A cover closes the gap between a mower's cage and its left track, at the front. Datum: centre line (x, outward), y rearward, z above ground.

- It bolts to four M8 tabs on a cage tube, at x = 328 and (y, z) = (83.4, 470.9), (182.2, 580.5), (421.8, 673.4), (659.5, 765.7). The first tab's face slopes 71.3 degrees from level, the others 21.2, rising rearward.
- The tube's outer side is at x = 308.
- The next cover's edge runs from (348, 726, 793) to (428, 678, 578). Leave a small gap.
- The track's top rises from z = 241 at y = 37 to 420 at y = 628. Keep 40 mm clear.
- Pass at least 60 cm² of cooling air near the front.
- A branch may push the outer edge with 200 N.
- 300 a year.

Four flat facets and a lip from one blank of 2 mm DC01 make this cover. Four bends join them, and the one open corner, between the two flanges, is welded and dressed. At 300 a year that avoids a press tool.

Two flanges lie on the tabs, parallel to the two straight runs of the tube, and take the bolts in 9 mm holes. From their outer edge at x = 348 the main facet slopes out to x = 426, within 2 mm of the next cover's corner, and its rear edge stops about 4 mm short of it. The lower edge climbs with the track and stays more than 50 mm above it.

The front facet has five slots, 13 mm wide and 66 to 156 mm long, about 72 cm² together.

A 200 N push at the edge's farthest corner acts 206 mm from the line of the bolts, which makes 41 N m. The corner lies by the free rear edge, so at 45 degrees the push spreads over some 330 mm of sheet at most. On the bolts alone that would be 187 MPa, a third over DC01's least yield of 140, and more still at the tabs, which alone hold the flange. The cover would stay bent.

So the main facet has a 30 mm lip, folded inward along the lower edge until it lies level, and two props of 20 x 20 x 2 square tube, 90 mm long, welded on the lip 20 mm from its ends. A plastic plug with a 4 mm head closes each prop's inner end and rests against the hull's side wall, whose outer face is at x = 318. The hull takes the push. The front prop meets the wall among its 11 mm air holes and covers parts of four; a tube's plug bridges them, where an angle would stand on two thin edges. Between the props, 359 mm apart, the lip and 20 mm of sheet beside it carry at most 18 N m, at 49 MPa. The cover is pressed against the hull while its bolts are tightened.

The model, in CadQuery, without the two plugs:

```python
"""Left front side."""

import math
import cadquery as cq

CLEAR = {5: 5.5, 6: 6.6, 8: 9, 10: 11, 12: 13.5, 14: 15.5, 16: 17.5}
SKIN = 2  # all covers
LUG_T = 6
HULL_IN = 314
HULL_OUT = HULL_IN + 4  # the side wall's outer face
HULL_REAR = 1050
TUBE_D = 25
RAIL_X = HULL_IN - LUG_T - TUBE_D / 2
TAB_HOLE = 32.5
TAB_SINK = 4
RAIL_REAR = HULL_REAR - LUG_T - TUBE_D / 2
RAIL = [(20, 296), (108, 556), (724, 795), (RAIL_REAR, 741), (RAIL_REAR, 585)]
PANEL_IN, PANEL_EDGE, SEAM = 13.5, 52.5, 0.15  # from the rail's axis; half the gap of a welded corner
SIDE_TABS = [(0, 186), (1, 78), (1, 335), (1, 590), (2, 42), (2, 262)]  # rail run and distance along it
PEAK_OUT = (428, 674, 578)  # the side panels' outermost point
LIP = 30  # folded inward along the outer edge
PROP, PROP_WALL, PROP_L, PROP_PLUG = 20, 2, 90, 4  # square tubes from the lip to the hull, and the head of the plug in their inner end


def sin(degrees):
    return math.sin(math.radians(degrees))


def cos(degrees):
    return math.cos(math.radians(degrees))


def heading(a, b):
    return math.degrees(math.atan2(b[1] - a[1], b[0] - a[0]))


def beside(points, gap):
    """The polyline that runs gap to the left of this one."""
    out = []
    for k, p in enumerate(points):
        before, after = heading(*points[max(k - 1, 0):][:2]), heading(*points[min(k, len(points) - 2):][:2])
        half = ((after - before + 180) % 360 - 180) / 2
        out.append((p[0] - gap * sin(before + half) / cos(half), p[1] + gap * cos(before + half) / cos(half)))
    return out


def facet_plane(facet, inside):
    """The plane of a facet, its normal outward."""
    a, b, c = (cq.Vector(*p[:3]) for p in facet[:3])
    normal = (b - a).cross(c - a).normalized()
    return cq.Plane(a, b - a, normal if normal.dot(a - cq.Vector(*inside)) > 0 else -normal)


def folded(facets, folds, inside, t=SKIN):
    """A faceted cover from the corners of its outer faces, (x, y, z) or (x, y, z, radius). folds: the pairs of facets that
    hang together by a bend of radius t; where other facets meet, the corner is left open by SEAM a side, to be welded."""
    planes = {name: facet_plane(facet, inside) for name, facet in facets.items()}
    hems = {}
    cover = cq.Workplane()
    for name, facet in facets.items():
        plane, lines = planes[name], []
        flat = [plane.toLocalCoords(cq.Vector(*p[:3])) for p in facet]
        way = math.copysign(1, sum(a.cross(b).z for a, b in zip(flat, flat[1:] + flat[:1])))
        for k, (p, q) in enumerate(zip(facet, facet[1:] + facet[:1])):
            mate = next((m for m in facets if m != name and p in facets[m] and q in facets[m]), None)
            half = math.tan(plane.zDir.getAngle(planes[mate].zDir) / 2) if mate else 0
            back = 2 * t * half if {name, mate} in map(set, folds) else (t * half + SEAM) * bool(mate)
            along = (flat[(k + 1) % len(flat)] - flat[k]).normalized()
            lines.append((flat[k] + cq.Vector(-along.y, along.x, 0) * (way * back), along, mate))
        cut = [a + u * ((b - a).cross(v).z / u.cross(v).z) for (a, u, _), (b, v, _) in zip(lines[-1:] + lines, lines)]
        for k, (_, _, mate) in enumerate(lines):
            hems[name, mate] = [plane.toWorldCoords(c) for c in (cut[k], cut[(k + 1) % len(cut)])]
        plate = cq.Workplane(plane).polyline([(c.x, c.y) for c in cut]).close().extrude(-t)
        for c, p in zip(cut, facet):
            if len(p) > 3:
                corner = plane.toWorldCoords((c.x, c.y, -t / 2)).toTuple()
                plate = plate.edges(cq.selectors.NearestToPointSelector(corner)).fillet(p[3])
        cover = cover.union(plate)
    for a, b in folds:
        normal, start = planes[a].zDir, hems[a, b][0]
        along = normal.cross(planes[b].zDir).normalized()
        spans = [sorted((p - start).dot(along) for p in hems[pair]) for pair in ((a, b), (b, a))]
        first, last = max(s[0] for s in spans) + t, min(s[1] for s in spans) - t
        centre = start + along * first - normal * (2 * t)
        bend = (
            cq.Workplane(cq.Plane(centre, normal, normal.cross(along)))
            .polyline([(t, 0), (2 * t, 0), (2 * t, last - first), (t, last - first)])
            .close()
            .revolve(math.degrees(normal.getAngle(planes[b].zDir)), (0, 0, 0), (0, 1, 0))
        )
        cover = cover.union(bend)
    return cover


def on_facet(a, b, c, y, z):
    """The point at y, z in the plane through a, b and c."""
    n = (cq.Vector(*b) - cq.Vector(*a)).cross(cq.Vector(*c) - cq.Vector(*a))
    return (a[0] - (n.y * (y - a[1]) + n.z * (z - a[2])) / n.x, y, z)


def between(a, b, f):
    return tuple(p + (q - p) * f for p, q in zip(a, b))


def rail_frame(run):
    """On a rail's axis: x points out of the cage, y along the rail; z is the outer normal of a panel there."""
    angle = heading(RAIL[run], RAIL[run + 1])
    return cq.Plane((RAIL_X, *RAIL[run]), (1, 0, 0), (0, -sin(angle), cos(angle)))


PANEL_LINE = beside(RAIL, SKIN - TAB_SINK)  # the outer face of the side panels' flanges
INSIDE = (0, 600, 650)  # over the lip and under the top flange


def flange(p, out):
    return (RAIL_X + out, *p)


def louvres(plane, a, b, c, d, count, width):
    """Cutters for slots in a plane, whose ends are spaced evenly from a to b and from c to d."""
    vents = cq.Workplane()
    for k in range(count):
        p, q = (cq.Vector(*between(*ends, k / (count - 1))) for ends in ((a, b), (c, d)))
        slot = cq.Sketch().rect((q - p).Length, width).vertices().fillet(3)
        vents = vents.union(
            cq.Workplane(cq.Plane((p + q) * 0.5, q - p, plane.zDir)).placeSketch(slot).extrude(SKIN, both=True)
        )
    return vents


def make_left_front_side():
    foot, knee, peak = between(*PANEL_LINE[:2], 0.17), PANEL_LINE[1], between(*PANEL_LINE[1:3], 0.997)
    f, k, p = (flange(q, PANEL_EDGE) for q in (foot, knee, peak))
    waist = on_facet(k, p, PEAK_OUT, 300, 440)
    vent = lambda y, z: on_facet(f, k, waist, y, z)
    facets = {
        "main": [k, p, PEAK_OUT, waist],
        "vent": [f, k, waist, (*vent(140, 326), 6)],
        "lip": [waist, PEAK_OUT, *((q[0] - LIP, *q[1:], 6) for q in (PEAK_OUT, waist))],
        "top": [k, p, (*flange(peak, PANEL_IN), 3), flange(knee, PANEL_IN)],
        "front": [f, k, flange(knee, PANEL_IN), (*flange(foot, PANEL_IN), 3)]}
    panel = folded(facets, [("main", "vent"), ("main", "top"), ("vent", "front"), ("main", "lip")], INSIDE)

    # the props stand on the lip, near its ends
    lip_dir = (0, PEAK_OUT[1] - waist[1], PEAK_OUT[2] - waist[2])
    for end, along in ((waist, 20), (PEAK_OUT, -20)):
        panel = panel.union(
            cq.Workplane(cq.Plane((HULL_OUT + PROP_PLUG, *end[1:]), lip_dir, (1, 0, 0)))
            .center(along, SKIN + PROP / 2)
            .rect(PROP, PROP)
            .rect(PROP - 2 * PROP_WALL, PROP - 2 * PROP_WALL)
            .extrude(PROP_L)
        )

    panel = panel.cut(
        louvres(facet_plane(facets["vent"], INSIDE), vent(128, 512), vent(92, 388), vent(255, 437), vent(146, 356), 5, 13)
    )
    for run, along in SIDE_TABS:
        if run < 2:
            panel = panel.cut(
                cq.Workplane(rail_frame(run))
                .transformed(offset=(TAB_HOLE, along, -TAB_SINK))
                .cylinder(3 * SKIN, CLEAR[8] / 2)
            )
    return panel


result = make_left_front_side()
```
